Air enters each digit of a therapy glove through this fitting, which lies in an 18 mm clip and joins a supply tube to the first bellows. Put the datum at the clip's centre on the air axis, with x toward the fingertip.

- Tube: 6 x 4 mm polyurethane, arriving from -x outside the clip.
- Bellows cuff: soft polyethylene copolymer, bore 7.7 mm, wall 0.4 mm, 4 mm long, entering at x 9.
- Clip: a 9 mm round gate at each end, about 1.6 mm deep. Two hooks stand beside the axis from x -4 to 4, inner faces 7.2 mm apart.

The cuff pulls with up to 14 N. Pressure swings between -0.6 and 1.2 bar, 1.4 bar at worst. The fitting must neither turn nor slide. Yearly need: 100,000.

Two joints of different size and an axial pull of 14 N set the shape. Acetal is stiff enough for sharp barbs and slippery enough for the cuff to slide on, and injection moulding forms them in one shot.

The cuff sits on an 8 mm seat. A 9.6 mm barb stretches it by 25 %, and the cuff's mouth closes behind the barb's square back. The barb's ramp ends at x 7.5, where the clip's gate holds the cuff down.

Two 9.6 mm collars straddle the hooks and pass the pull to them. Flats 7 mm apart fit between the hooks and stop rotation. An 8.8 mm collar fills the gate at the tube end. The tube goes over a 6 mm long barb with a 4.8 mm crest.

Drafted pins from both ends leave the bore: 2.2 mm through the tube barb, 4.4 mm through the rest. The wider bore keeps the wall at the cuff seat to about 1.8 mm.

The part in FreeCAD (millimetres):

```python
"""Inlet nipple."""

import math
import FreeCAD as App
import Part
from FreeCAD import Vector

CLIP_L = 18
HOOK_L = 8
CUFF_L = 4
NIPPLE_D, NIPPLE_BARB, NIPPLE_NOSE, NIPPLE_WAIST, NIPPLE_FLATS, NIPPLE_COLLAR, NIPPLE_BORE = 8, 9.6, 6.8, 6.6, 7, 8.8, 4.4
NIPPLE_CREST, NIPPLE_RAMP, NIPPLE_LAND = 2.4, 0.9, 0.1  # the barb's crest from the clip's end, its ramp and its land; its back edge is sharp, R0.1 at most
INLET_WALL = 1.5
BARB_L = 6
BARB_LEAD = 0.9
BARB_NOSE = 3.4
BARB_STEM = 4.4
HOSE_BARB = 4.8
AIR_BORE = 2.2
INNER_DRAFT = 0.55


def block(x0, x1, y0, y1, z0, z1):
    return Part.makeBox(x1 - x0, y1 - y0, z1 - z0, Vector(x0, y0, z0))


def barb_outline(start, crest=HOSE_BARB, stem=BARB_STEM, nose=BARB_NOSE):
    """Half outline of a barb along x; its nose starts under the bore of the hose."""
    return [(start, stem / 2), (start + 2.4, stem / 2), (start + 2.6, crest / 2), (start + BARB_L - BARB_LEAD, stem / 2), (start + BARB_L, nose / 2), (start + BARB_L, 0)]


def spun(outline):
    """The body that a half outline sweeps about x."""
    points = [Vector(x, r, 0) for x, r in outline]
    face = Part.Face(Part.makePolygon(points + points[:1]))
    return face.revolve(Vector(0, 0, 0), Vector(1, 0, 0), 360)


def cored(d, mouth, depth):
    """The hole that a drafted pin leaves, from its mouth on the x axis; a negative depth runs toward -x."""
    length = abs(depth)
    return Part.makeCone(d / 2, d / 2 - length * math.tan(math.radians(INNER_DRAFT)), length,
                         Vector(mouth, 0, 0), Vector(depth, 0, 0))


def nipple_seat():
    """Half outline of a nipple where the cuff lies on it, from its collar over the barb; x = 0 is the clip's end."""
    back = -NIPPLE_CREST - NIPPLE_LAND
    return [(-CUFF_L, NIPPLE_D / 2), (back - 0.1, NIPPLE_D / 2), (back, NIPPLE_BARB / 2), (-NIPPLE_CREST, NIPPLE_BARB / 2), (NIPPLE_RAMP - NIPPLE_CREST, NIPPLE_D / 2)]


def cuff_head(sense):
    """Half outline of the head that a cuff is stretched over: its collar stops the cuff and bears on the clip's hooks, and its barb traps the cuff behind the clip's gate."""
    x, end = HOOK_L / 2 + 0.1, CLIP_L / 2
    return [(sense * u, v) for u, v in ((x, NIPPLE_WAIST / 2), (x + 0.05, NIPPLE_BARB / 2), (end - CUFF_L - 0.05, NIPPLE_BARB / 2),
                                        *[(end + along, r) for along, r in nipple_seat()], (end - 0.8, NIPPLE_D / 2), (end, NIPPLE_NOSE / 2), (end, 0))][::sense]


def waist_flats(length):
    """They lie between the clip's hooks, and keep a nipple from turning."""
    return block(-0.3 - HOOK_L / 2, length + 0.3 - HOOK_L / 2, -NIPPLE_FLATS / 2, NIPPLE_FLATS / 2, -2, 2)


end = -CLIP_L / 2
nipple = spun([*[(-x, r) for x, r in reversed(barb_outline(-end))], (end, NIPPLE_COLLAR / 2), (end + 1.4, NIPPLE_COLLAR / 2),
               (end + 1.5, NIPPLE_WAIST / 2), (end + CUFF_L - 0.1, NIPPLE_WAIST / 2), *cuff_head(-1)[-3:], *cuff_head(1)])
nipple = nipple.fuse(waist_flats(HOOK_L)).removeSplitter()
nipple = nipple.cut(cored(AIR_BORE, end - BARB_L, CLIP_L))
nipple = nipple.cut(cored(NIPPLE_BORE, -end, INLET_WALL - CLIP_L))

result = nipple.removeSplitter()
Part.show(result)
```
